On a window-gripping tool an upright rail, 35 mm square, crosses in front of a level beam, 70 mm square, and this part joins the two so that either can be shifted. Behind the beam waits a plate with four M8 threads, 70 mm apart along the beam and 78.5 mm across it; the heads of those bolts, 15 mm over their corners, lie on this part's front. Two flat straps, 26 mm high, cross the rail. Each has two M8 bolts, 60 mm apart, which reach 10 mm past the rail's back. The rail's share of the window is 650 N, 190 mm in front of this part. Four go on each tool, one of them without a rail: 600 a year.

One flat plate serves both clamps: four plain 9 mm holes for the bolts round the beam, and four M8 threads for those of the straps. It is laser cut from 10 mm S355, drilled, tapped and painted. The strap bolts end flush in its back.

The straps' rows are 160 mm apart. That puts them 20 mm clear of the beam bolts' heads, and gives the rail a long hold: the window's 650 N × 0.19 m = 124 Nm is only 0.78 kN at a strap.

The plate is 96 × 186 mm, with the outermost holes centred 13 mm from its edges. Along the beam the heads stay 10 mm off the rail's sides, so a spanner gets in. The place without a rail uses the same plate, which saves a second kind.

The part in CadQuery (millimetres):

```python
"""Rail plate."""

import cadquery as cq

CLEAR = {5: 5.5, 6: 6.6, 8: 9, 10: 11, 12: 13.5, 14: 15.5, 16: 17.5, 20: 20.5}
CLAMP_W, CLAMP_T, CLAMP_BOLTS, RAIL_BOLTS = 96, 10, (70, 78.5), (60, 160)

result = (
    cq.Workplane("XY")
    .rect(CLAMP_W, RAIL_BOLTS[1] + 26)
    .extrude(CLAMP_T)
    .edges("|Z")
    .fillet(6)
    .faces(">Z")
    .workplane(origin=(0, 0, 0))
    .rarray(*CLAMP_BOLTS, 2, 2)
    .hole(CLEAR[8])
    .faces(">Z")
    .workplane(origin=(0, 0, 0))
    .rarray(*RAIL_BOLTS, 2, 2)
    .hole(8)
)
```
